Inside a servo motor's housing, this part holds the rear bearing (12 x 28 x 8 mm), which carries 150 N across at 1000 rpm and must slide as the shaft grows, pushed by a 28.4 mm wave spring of 64 N that works in 1.6 mm behind it. From the housing's stop shoulder, counted positive to the rear, the housing's 60 mm bore runs from −8 to 0 with a 58 mm bore behind, the bearing lies from −10 to −2, and a 2.5 mm dowel from above at −6.2 ends at 28 mm radius to set the angle. At 24 mm radius, four M4 cover screws at 68, 112, 240 and 300 degrees pull the part rearwards, and a position sensor's plate is held on a face at +3 by M3 screws at 0 and 180 degrees; 4,000 are made a year.

I cast it in A380 and turn rim and bearing seat in one chucking, so that they share an axis.

The 60.03 mm rim presses lightly into the housing, and the cover screws hold it against the shoulder. The seat is bored to 28.025 mm. The press fit closes it by at most 0.012 mm, so the bearing still slides. Behind the seat a 28.8 mm groove keeps the wave spring captive during assembly.

Six cored pockets leave a 3.5 mm floor and 8 mm ribs. The ribs stand where the screws are, so the M4 and M3 threads run through 11 mm of metal. A 2.6 mm slot at the top takes the dowel, and a 20 mm hole lets the shaft's tail through.

CAD program (CadQuery, mm):

```python
"""Rear shield. z runs along the shaft to the rear, with the housing's stop shoulder at z = 143; +y is up, at 90 degrees."""

import math
import cadquery as cq

SIZE = 70
HALF = SIZE / 2
STOCK = 0.5  # on the machined faces of die castings
LEAD = 0.5  # lead-in chamfers
CAST_R = 0.8  # inside corners of die castings
DOWEL_D = 2.5
SHIELD_D, SHIELD_S, SHIELD_STOP_S = 60, 135, 143
REAR_BEARING, REAR_BEARING_S = (12, 28, 8), 133  # 6001 with C3 clearance
SHIELD_HUB_D, SHIELD_HUB_S, SHIELD_END_S, SHIELD_TAIL_D, SHIELD_HOLE_D = 36, 132, 146, 57, 20
SHIELD_POCKET = (18.5, 26, 142.5, 8)
SHIELD_SHRINK, SEAT_PLAY = 0.03, 0.025  # the cover's screws clamp the shield to its shoulder; the light fit closes the seat by 0.012 at most, so the bearing floats
SHIELD_NOTCH_R, CLOCK_SLOT = 27, DOWEL_D + 0.1
WAVE_GAP = 1.6
WAVE_GROOVE_D = 28.8
WAVE_GROOVE_W = 2.65
COVER_SCREW_R, COVER_SCREW_ANGLES = 24, (68, 112, 240, 300)
ENCODER_SCREW_ANGLES = (0, 180)


def polar(r, angle):
    return r * math.cos(math.radians(angle)), r * math.sin(math.radians(angle))


def level(z):
    return cq.Workplane("XY", origin=(0, 0, z))


def revolved(profile):
    """A solid of revolution about z from corners (radius, z)."""
    return cq.Workplane("XZ").polyline(profile).close().revolve(360, (0, 0, 0), (0, 1, 0))


def bolt_circle(r, angles):
    return [polar(r, a) for a in angles]


def kidneys(pocket, mouth, ribs, corner, draft):
    """Cored pockets between ribs that lie at those angles."""
    inner, outer, floor, rib = pocket
    sketch = cq.Sketch().circle(outer).circle(inner, mode="s")
    for angle in ribs:
        sketch = sketch.push([polar(HALF / 2, angle)]).rect(HALF, rib, angle, mode="s").reset()
    sketch = sketch.vertices().fillet(corner).reset()
    return level(mouth).placeSketch(sketch).extrude(floor - mouth, taper=draft).faces(">Z").edges().fillet(CAST_R)


def shield_casting():
    seat, floor = REAR_BEARING[1] / 2, REAR_BEARING_S + REAR_BEARING[2] + WAVE_GAP
    front, back = SHIELD_HUB_S - STOCK, SHIELD_END_S + STOCK
    hub_root = SHIELD_HUB_D / 2 - 0.4
    return (
        revolved([(seat - 0.3, front), (SHIELD_HUB_D / 2 - 0.6, front), (hub_root, SHIELD_S), (SHIELD_D / 2 + 0.4, SHIELD_S), (SHIELD_D / 2 + 0.7, back),
                  (SHIELD_HOLE_D / 2 - 0.7, back), (SHIELD_HOLE_D / 2 - 0.3, floor - STOCK), (seat - 0.9, floor - STOCK)])
        .edges("%CIRCLE")
        .filter(lambda e: abs(e.radius() - hub_root) < 0.01)
        .fillet(CAST_R)
        .cut(kidneys(SHIELD_POCKET, SHIELD_S, COVER_SCREW_ANGLES + ENCODER_SCREW_ANGLES, 1.5, 3.5))
    )


seat, floor, rim = (REAR_BEARING[1] + SEAT_PLAY) / 2, REAR_BEARING_S + REAR_BEARING[2] + WAVE_GAP, (SHIELD_D + SHIELD_SHRINK) / 2
machined = revolved([(seat + LEAD, SHIELD_HUB_S), (rim, SHIELD_HUB_S), (rim, SHIELD_STOP_S - LEAD), (rim - 0.3, SHIELD_STOP_S), (SHIELD_TAIL_D / 2, SHIELD_STOP_S), (SHIELD_TAIL_D / 2, SHIELD_END_S),
                     (SHIELD_HOLE_D / 2, SHIELD_END_S), (SHIELD_HOLE_D / 2, floor), (seat, floor), (seat, SHIELD_HUB_S + LEAD)])
groove = level(floor - WAVE_GROOVE_W).circle(WAVE_GROOVE_D / 2).extrude(WAVE_GROOVE_W)
notch = (
    level(SHIELD_S)
    .center(0, (SHIELD_NOTCH_R + HALF) / 2)
    .slot2D(HALF - SHIELD_NOTCH_R, CLOCK_SLOT, 90)
    .extrude(SHIELD_END_S - SHIELD_S)
)

part = shield_casting().intersect(machined).cut(groove).cut(notch)
for m, angles in ((4, COVER_SCREW_ANGLES), (3, ENCODER_SCREW_ANGLES)):
    part = part.cut(level(SHIELD_S).pushPoints(bolt_circle(COVER_SCREW_R, angles)).circle(m / 2).extrude(SHIELD_END_S - SHIELD_S))

result = part
```
